- Joins a linear actuator's base to the pulley box behind it. The drive belt passes through.
- Datum: middle plane and base underside, as (y, z).
- Base end: M5 at (±27, 8) and (±61.5, 26.5), M4 at (±102, 62), 5 mm dowels at (±77, 26.5). Its walls are 218 mm apart outside and 69 mm high.
- Pulley box, 98 mm wide: M6 at (±28, 27) and (±28, 93), 5 mm dowels at (±28, 60).
- Belt: 30 mm wide, 34 mm over both runs, centred at z = 60.
- Roof: arched, crown at z = 116.5, overlapping the base end by 11 mm. M5 screws at y = ±40, seat z = 109.5, 5 mm past the base.
- Also held: buffers, M4 at (±41, 36) and (±41, 47); a plug bracket, M4 at (78, 43) and (100, 43); an M6 adjusting screw at (−55, 90).
- The box pushes toward the base with 3.1 kN at z = 60.
- 800 a year.

The box's push has to reach the base's side walls. Taking half of it over the 53 mm from box edge to wall gives 82 N m, or about 23 MPa across a section 108 × 14 mm. So the plate is 14 mm thick, milled from 6061 on both sides.

The front 11.3 mm forms a ledge under the roof, with threads for its screws. The remaining 2.7 mm rises to the roof's outline and hides its end. A 36 × 44 mm window leaves 3 mm beside the belt and 5 mm above and below.

One base dowel has a round hole and the other a 7 mm slot, so the pair locates the plate without binding. The box dowels have slip-fit holes.

The wall screws sit 7 mm from the edge. A closed 12 mm seat would leave a 1 mm wall there, so the seats run out through the sides.

The model, in FreeCAD:

```python
"""Drive end plate."""

import math
import FreeCAD as App
import Part
from FreeCAD import Vector

AXIS_Z = 60  # idler, drive shaft and motor
BASE_L = 920
WALL_Y = 109
WALL_Z = 69
RIB_Y = 27
WALL_PORT = (102, 62)
PLATE_PORTS, PLATE_DOWEL = [(RIB_Y, 8), (61.5, 26.5)], (77, 26.5)  # M5 in the ends
COVER_L = 931
CROWN_Z = 116.5
CREASE = (60, 113)
COVER_LIP = (95, 95)
COVER_SCREW_Y = 40
COVER_SCREW_END = 6
COVER_PAD_Z = 109.5
CAP_SHOULDER = (93.5, 103)
END_PLATE_T = 14
END_PLATE_LIP = 2.7
PLATE_FOOT = 1.5
WINDOW_W, WINDOW_H, WINDOW_R = 36, 44, 5.5  # the belt's way into the pulley box
WALL_SEAT_W = 12  # the seats of the two wall screws run out through the plate's sides
BUFFER_Y = 41
BUFFER_SCREWS = -24, -13  # from the pad's middle; both lie below the carriage, which strikes the upper half
BOX_W = 98
BOX_SCREW = (28, 33)
MOTOR_PLATE_T = 12
JACK_Z = 90
SHELF_SCREWS = [(y, 43) for y in (78, 100)]
PITCH = {3: 0.5, 4: 0.7, 5: 0.8, 6: 1, 8: 1.25}
CORE = {3: 2.5, 4: 3.3, 5: 4.2, 6: 5, 8: 6.8}
CLEAR = {3: 3.4, 4: 4.5, 5: 5.5, 6: 6.6, 8: 9}
SINK = {4: (8, 4.5), 5: (9.5, 5.5), 6: (11, 6.5)}  # counterbores for ISO 4762
DRILL_POINT = 118
MOUTH = 0.3
DOWEL_FREE = 5.03
DOWEL_SLOT_L = 7
UP = Vector(0, 0, 1)
FRONT = Vector(-1, 0, 0)
BACK = Vector(1, 0, 0)
SIDES = (-1, 1)


def hole_shapes(side, face, at):
    """Cutters at the given points, turned from the (radius, height) corners of a hole's side."""
    corners = [(0, 0), *side, (0, 0)]
    profile = Part.Face(Part.makePolygon([Vector(r, 0, z) for r, z in corners]))
    shape = profile.revolve(Vector(0, 0, 0), UP, 360)
    turn = App.Rotation(UP, face)
    return [shape.transformed(App.Placement(Vector(*point), turn).toMatrix()) for point in at]


def tapped(size, depth, face, at, through=False):
    """Threads to depth; a blind one is drilled three pitches deeper."""
    r = size / 2
    side = [(r, 0), (r, -depth)]
    if through:
        side.append((0, -depth))
    else:
        p = CORE[size] / 2
        pilot_depth = depth + 3 * PITCH[size]
        tip = pilot_depth + p / math.tan(math.radians(DRILL_POINT / 2))
        side += [(p, -depth), (p, -pilot_depth), (0, -tip)]
    return hole_shapes(side, face, at)


def reamed(d, depth, face, at):
    """Reamed through holes with a lead-in."""
    r = d / 2
    return hole_shapes([(r + MOUTH, 0), (r, -MOUTH), (r, -depth), (0, -depth)], face, at)


def drilled(d, depth, face, at, sink=None):
    """Through holes; sink is a counterbore's (diameter, depth)."""
    r = d / 2
    if sink:
        side = [(sink[0] / 2, 0), (sink[0] / 2, -sink[1]), (r, -sink[1])]
    else:
        side = [(r, 0)]
    return hole_shapes([*side, (r, -depth), (0, -depth)], face, at)


def both(points):
    """Each (x, y, z) on both sides of the middle plane."""
    return [(x, side * y, z) for x, y, z in points for side in SIDES]


def four(a, b):
    return [(i * a, j * b) for i in SIDES for j in SIDES]


END_PLATE_HOLES = {
    "base screws": drilled(CLEAR[5], END_PLATE_T, BACK, both([(END_PLATE_T, *p) for p in PLATE_PORTS]), SINK[5]),
    "wall screws": drilled(CLEAR[4], END_PLATE_T - SINK[4][1], BACK, both([(END_PLATE_T - SINK[4][1], *WALL_PORT)])),
    "bracket screws": tapped(4, 8, BACK, [(END_PLATE_T, *p) for p in SHELF_SCREWS]),
    "jack screw": tapped(6, END_PLATE_T, FRONT, [(0, -(BOX_W + MOTOR_PLATE_T) / 2, JACK_Z)], through=True),
    "box screws": drilled(CLEAR[6], END_PLATE_T, FRONT, [(0, y, AXIS_Z + z) for y, z in four(*BOX_SCREW)], SINK[6]),
    "buffer screws": tapped(4, END_PLATE_T, FRONT, both([(0, BUFFER_Y, AXIS_Z + z) for z in BUFFER_SCREWS]), through=True),
    "base dowel": reamed(DOWEL_FREE, END_PLATE_T, FRONT, [(0, -PLATE_DOWEL[0], PLATE_DOWEL[1])]),
    "box dowels": reamed(DOWEL_FREE, END_PLATE_T, BACK, both([(END_PLATE_T, BOX_SCREW[0], AXIS_Z)])),
    "cover screws": tapped(5, 11, UP, both([(COVER_L - COVER_SCREW_END - BASE_L, COVER_SCREW_Y, COVER_PAD_Z)])),
}


def outline(corners):
    """A closed face through (y, z) corners; a third number rounds that corner."""
    points = [Vector(0, c[0], c[1]) for c in corners]
    spots = []  # start, middle and end of each corner
    for i, corner in enumerate(corners):
        p = points[i]
        if len(corner) > 2:
            radius = corner[2]
            a = (points[i - 1] - p).normalize()
            b = (points[(i + 1) % len(points)] - p).normalize()
            half = a.getAngle(b) / 2
            setback = radius / math.tan(half)
            middle = p + (a + b).normalize() * (radius / math.sin(half) - radius)
            spots.append((p + a * setback, middle, p + b * setback))
        else:
            spots.append((p, None, p))
    edges = []
    for (start, middle, end), following in zip(spots, spots[1:] + spots[:1]):
        if middle is not None:
            edges.append(Part.Arc(start, middle, end).toShape())
        edges.append(Part.LineSegment(end, following[0]).toShape())
    return Part.Face(Part.Wire(edges))


def slot(x, y, z, spacing, width):
    """A slot's face along y; spacing is that of its end centres."""
    c, r = spacing / 2, width / 2
    a, b = Vector(x, y - c, z - r), Vector(x, y + c, z - r)
    d, e = Vector(x, y + c, z + r), Vector(x, y - c, z + r)
    return Part.Face(Part.Wire([
        Part.LineSegment(a, b).toShape(),
        Part.Arc(b, Vector(x, y + c + r, z), d).toShape(),
        Part.LineSegment(d, e).toShape(),
        Part.Arc(e, Vector(x, y - c - r, z), a).toShape(),
    ]))


def whole(half):
    """The corners of a symmetric section, from those of its +y half."""
    return half + [(-c[0], *c[1:]) for c in reversed(half)]


def arched(half, crown, x):
    """A symmetric section whose two last corners are joined by an arc through the crown."""
    corners = whole(half)
    corners = corners[len(half):] + corners[:len(half)]
    points = [Vector(x, y, z) for y, z in corners]
    arc = Part.Arc(points[-1], Vector(x, 0, crown), points[0]).toShape()
    return Part.Face(Part.Wire(Part.makePolygon(points).Edges + [arc]))


def end_plate_outline(x):
    return arched([(WALL_Y, PLATE_FOOT), (WALL_Y, WALL_Z), CAP_SHOULDER, CREASE], CROWN_Z, x)


def end_plate_ledge():
    """The part of the drive end plate that lies under the cover."""
    z = COVER_LIP[1] - 2
    y = WALL_Y + (CAP_SHOULDER[0] - WALL_Y) * (z - WALL_Z) / (CAP_SHOULDER[1] - WALL_Z)
    return [(WALL_Y, PLATE_FOOT), (WALL_Y, WALL_Z), (y, z), (90, z, 5.5), (86, 100.5), (57, COVER_PAD_Z)]


ledge = END_PLATE_T - END_PLATE_LIP
plate = outline(whole(end_plate_ledge())).extrude(BACK * ledge)
plate = plate.fuse(end_plate_outline(ledge).extrude(BACK * END_PLATE_LIP)).removeSplitter()

w, h = WINDOW_W / 2, WINDOW_H / 2
window = outline([(y, AXIS_Z + z, WINDOW_R) for y, z in [(-w, -h), (w, -h), (w, h), (-w, h)]])
plate = plate.cut(window.extrude(BACK * END_PLATE_T))
# the far dowel only clocks the plate
dowel_slot = slot(0, *PLATE_DOWEL, DOWEL_SLOT_L - DOWEL_FREE, DOWEL_FREE)
plate = plate.cut(dowel_slot.extrude(BACK * END_PLATE_T))

for side in SIDES:
    seat = slot(END_PLATE_T, side * WALL_Y, WALL_PORT[1], 2 * (WALL_Y - WALL_PORT[0]), WALL_SEAT_W)
    plate = plate.cut(seat.extrude(FRONT * SINK[4][1]))

for shapes in END_PLATE_HOLES.values():
    for shape in shapes:
        plate = plate.cut(shape)

result = plate.removeSplitter()
Part.show(result)
```
